One gear shape is to serve twice in each of two toy gear trains, 400,000 a year, turning freely on a fixed 2.0 mm steel pin. Each time a 10-tooth pinion of module 0.5, shifted by +0.4, drives it 4 : 1 at a centre distance of 12.5 mm; it passes the motion on to another of its own kind at 12.5, or to a 48-tooth nylon wheel, shifted by -0.4, at 14.5 that resists with up to 100 N mm. Measured from its inner end, the driven teeth lie within 0.3 to 3.1, the driving pinion covers 3.3 to 6.1, and fixed faces stand at -0.2 and 6.5.

Serving both places means designing for the slower one. There the small teeth push with 100 / 12 = 8.3 N on 2.8 mm of face. With a form factor of about 0.3 that is 8.3 / (2.8 x 0.5 x 0.3) = 20 MPa, which acetal carries. It also runs on a steel pin with little grease, so the gear needs no bush; its bore is 2.1.

The ratio gives 40 teeth on the wheel, and 14.5 mm to a 48-tooth wheel leaves 10 on the pinion. The pinion is shifted by +0.4 against undercut and the wheel by -0.4, which keeps the centre distances.

The pinion is 3.8 long and covers its mate at both places. The wheel is 2.2 wide, inside the driver's face. A boss 0.3 high and 4.2 across keeps the wheel's rim from rubbing on the outer stop and leaves 0.2 of play at each end.

The model, in FreeCAD:

```python
"""Cluster gear."""

import math
import FreeCAD as App
import Part
from FreeCAD import Vector

MODULE = 0.5
PINION_TEETH = 10
WHEEL_TEETH = 40
PINION_SHIFT = 0.4
BACKLASH = 0.07  # off each gear's teeth
SHAFT_D = 2.0
CLUSTER = (3.8, 2.2, 0.3)  # lengths of pinion, wheel and thrust boss


def spur(teeth, module, shift=0.0, backlash=BACKLASH, z=0.0):
    """Involute teeth of 20 degrees; one points along +x."""
    pressure, pitch_r = math.radians(20), module * teeth / 2
    base = pitch_r * math.cos(pressure)
    tip = pitch_r + module * ((1.0 if shift < 0 else 0.9) + shift)
    root = pitch_r - module * (1.2 - shift)

    def involute(r):
        a = math.acos(min(base / r, 1))
        return math.tan(a) - a

    def half(r):
        thickness = module * (math.pi / 2 + 2 * shift * math.tan(pressure)) - backlash
        return thickness / (2 * pitch_r) + involute(pitch_r) - involute(r)

    def polar(r, a):
        return Vector(r * math.cos(a), r * math.sin(a), z)

    foot, step = max(base, root), 2 * math.pi / teeth
    flank = (foot, (2 * foot + tip) / 3, tip)
    edges = []
    for middle in [k * step for k in range(teeth)]:
        rising = [polar(r, middle - half(r)) for r in flank]
        falling = [polar(r, middle + half(r)) for r in reversed(flank)]
        root_start = polar(root, middle - half(foot))
        root_end = polar(root, middle + half(foot))
        root_next = polar(root, middle + step - half(foot))
        if root < foot:
            edges.append(Part.LineSegment(root_start, rising[0]).toShape())
        edges.append(Part.Arc(*rising).toShape())
        edges.append(Part.LineSegment(rising[-1], falling[0]).toShape())
        edges.append(Part.Arc(*falling).toShape())
        if root < foot:
            edges.append(Part.LineSegment(falling[-1], root_end).toShape())
        edges.append(Part.LineSegment(root_end, root_next).toShape())
    return Part.Face(Part.Wire(edges))


def make_cluster_gear():
    pinion, wheel, boss = CLUSTER
    small = spur(PINION_TEETH, MODULE, PINION_SHIFT).extrude(Vector(0, 0, pinion))
    large = spur(WHEEL_TEETH, MODULE, -PINION_SHIFT, z=pinion).extrude(Vector(0, 0, wheel))
    thrust = Part.makeCylinder(4.2 / 2, boss, Vector(0, 0, pinion + wheel))
    piece = small.fuse(large).fuse(thrust)
    bore = Part.makeCylinder((SHAFT_D + 0.1) / 2, sum(CLUSTER) + 2, Vector(0, 0, -1))
    return piece.cut(bore).removeSplitter()


result = make_cluster_gear()
Part.show(result)
```
